- Job: the floor of a massage robot's cart. It joins four casters to the frame and carries two steel weights.
- Datum: centre of the plate, x to the rear, y across.
- Casters: M12 stems, 15 mm of thread, at (−295, ±187) and (295, ±205). Each may carry 600 N, with its wheel 36 mm outside the stem.
- Frame: two feet, 40 × 214 mm, centred at x = −135 and 160, with 9 mm holes at y = ±40.
- Weight below: M8 threads in its top at (−85, ±56) and (125, ±56).
- Weight above: M8 threads in its underside at (−203, ±48) and (−169, ±48).
- Cover: four posts with M4 studs at (35, ±28) and (105, ±28).
- The cover leaves 660 × 475 mm, with diagonal legs at least 58 mm wide inside.
- Indoors, wiped daily. 200 a year.

The casters stand far outside the frame, so each leg of this plate is a cantilever. From the corner of the front foot to the wheel is about 197 mm, and 600 N there gives 118 N m. I make the legs 48 mm wide and the plate 12 mm thick: 118,000 / (48 × 12² / 6) = 102 MPa, well inside S235. At 6 mm it would be 410 MPa, and the leg would bend.

Twelve millimetres also lets the M12 stems screw straight into the plate, with 18 mm of steel left around each thread. The frame's M8 screws and the cover's M4 studs get threads too. The weights have threads of their own, so their eight holes are plain, 9 mm.

The outline is laser cut from one sheet, then drilled and tapped. Large radii where the legs meet the middle spread the bending. Powder coat keeps cleaning water off the steel.

The part in OpenSCAD (millimetres):

```openscad
// Base plate.

$fn = 96;

CLEAR_M8 = 9;
CORNER_STEPS = 32;

CASTERS = [[-295, 187], [-295, -187], [295, -205], [295, 205]];  // x, y
BASE_T = 12;
BASE_PLATE = [  // x, y, radius
    [210, 86, 60], [329, 205, 23], [295, 239, 23], [188, 132, 90],
    [-191, 132, 90], [-298, 221, 23], [-329, 184, 23], [-236, 107, 60]
];
BALLAST_SCREWS = [for (x = [-85, 125], y = [-56, 56]) [x, y]];
DECK_SCREWS = [for (x = [35, 105], y = [-28, 28]) [x, y]];
COUNTERWEIGHT_X = -186;
COUNTERWEIGHT_SCREWS = [for (x = [-17, 17], y = [-48, 48]) [COUNTERWEIGHT_X + x, y]];
POST_X = [-135, 160];
BAR_SCREW_Y = 40;
FRAME_SCREWS = [for (x = POST_X, y = [-BAR_SCREW_Y, BAR_SCREW_Y]) [x, y]];

function xy(c) = [c[0], c[1]];
function unit(v) = v / norm(v);

// The arc of radius r that rounds corner p between its neighbours a and b.
function corner_arc(a, p, b, r) =
    let (
        u = unit(a - p),
        v = unit(b - p),
        half = acos(u * v) / 2,
        centre = p + unit(u + v) * r / sin(half),
        start = p + u * r / tan(half) - centre,
        from = atan2(start[1], start[0]),
        turn = sign(cross(p - a, b - p)) * (180 - 2 * half)
    )
    [for (i = [0 : CORNER_STEPS])
        let (t = from + turn * i / CORNER_STEPS)
        centre + r * [cos(t), sin(t)]];

// An outline through corners [x, y, radius].
module rounded_outline(corners) {
    n = len(corners);
    polygon([
        for (i = [0 : n - 1])
            each corner_arc(
                xy(corners[(i + n - 1) % n]),
                xy(corners[i]),
                xy(corners[(i + 1) % n]),
                corners[i][2]
            )
    ]);
}

module mirrored(corners) {
    rounded_outline(concat(
        corners,
        [for (i = [len(corners) - 1 : -1 : 0])
            [corners[i][0], -corners[i][1], corners[i][2]]]
    ));
}

module holes(places, d) {
    for (p = places)
        translate(p) circle(d = d);
}

linear_extrude(height = BASE_T)
    difference() {
        mirrored(BASE_PLATE);

        // tapped holes
        holes(CASTERS, 12);
        holes(FRAME_SCREWS, 8);
        holes(DECK_SCREWS, 4);

        // clearance holes
        holes(concat(BALLAST_SCREWS, COUNTERWEIGHT_SCREWS), CLEAR_M8);
    }
```
